Behind a track idler, a coil spring pushes a yoke forward. We want the plate between the spring and the yoke's two arms.

The spring's axis is the datum. The spring is 80 mm outside and 48 inside, and presses with 16.5 kN at most. A Ø44 sleeve passes through the plate and is welded in; it has a Ø56 flange on the arms' side.

The arms are 12 mm thick and 52 high, centred 25 mm below the axis, with their outer faces 52.5 mm to either side. They are welded to the plate's front. The whole yoke slides between walls at 54 mm. Rails reach 11 mm in from those walls, with faces 2.5 mm above the axis and 52.5 below it, and the plate must pass between them. Behind the idler the lower rails widen and join into a floor from wall to wall, which the plate slides over. It gets wet and muddy. Quantity: 400 a year.

The outline is two shapes in one. A rectangle 105 × 52 sits level with the arms and has the same 1.5 mm of play to walls and rails. A disc of 80 backs the whole spring. Where the disc rises above the rectangle it reaches 40 mm sideways, and the upper rails begin at 43, so it passes between them.

The spring's force acts on a ring of 64 mean diameter and leaves through arms 46.5 mm out. Half the force, 8.25 kN, has a lever of about 26 mm: 215 N m. On the middle section, 91 mm high less the hole, 20 mm of S355 sees about 70 MPa. I keep it that low because the arms' welds take the same load again and again.

The hole is 44.5, so the sleeve slips in and its flange stops it. A flat laser-cut plate needs no machining.

CAD program (OpenSCAD, mm):

```openscad
// Yoke plate. About the spring's axis; its ears run between the guides.

$fn = 96;

AXLE_Z = 155;  // height of the idler's axis above the ground; the arms are level with it
WALL = 6;
FRAME_W = 120;
INSIDE = FRAME_W / 2 - WALL;
YOKE_PLAY = 1.5;  // above, below and at each side
ARM_H = 52;
YOKE_W = 2 * (INSIDE - YOKE_PLAY);
YOKE_T = 20;
TENSION_Z = 180;
SPRING_D = 80;
CORE_D = 44;
CORE_PLAY = 0.25;

module plate() {
    linear_extrude(YOKE_T)
        difference() {
            union() {
                translate([0, AXLE_Z - TENSION_Z])
                    square([YOKE_W, ARM_H], center = true);
                circle(d = SPRING_D);
            }
            circle(r = CORE_D / 2 + CORE_PLAY);
        }
}

plate();
```
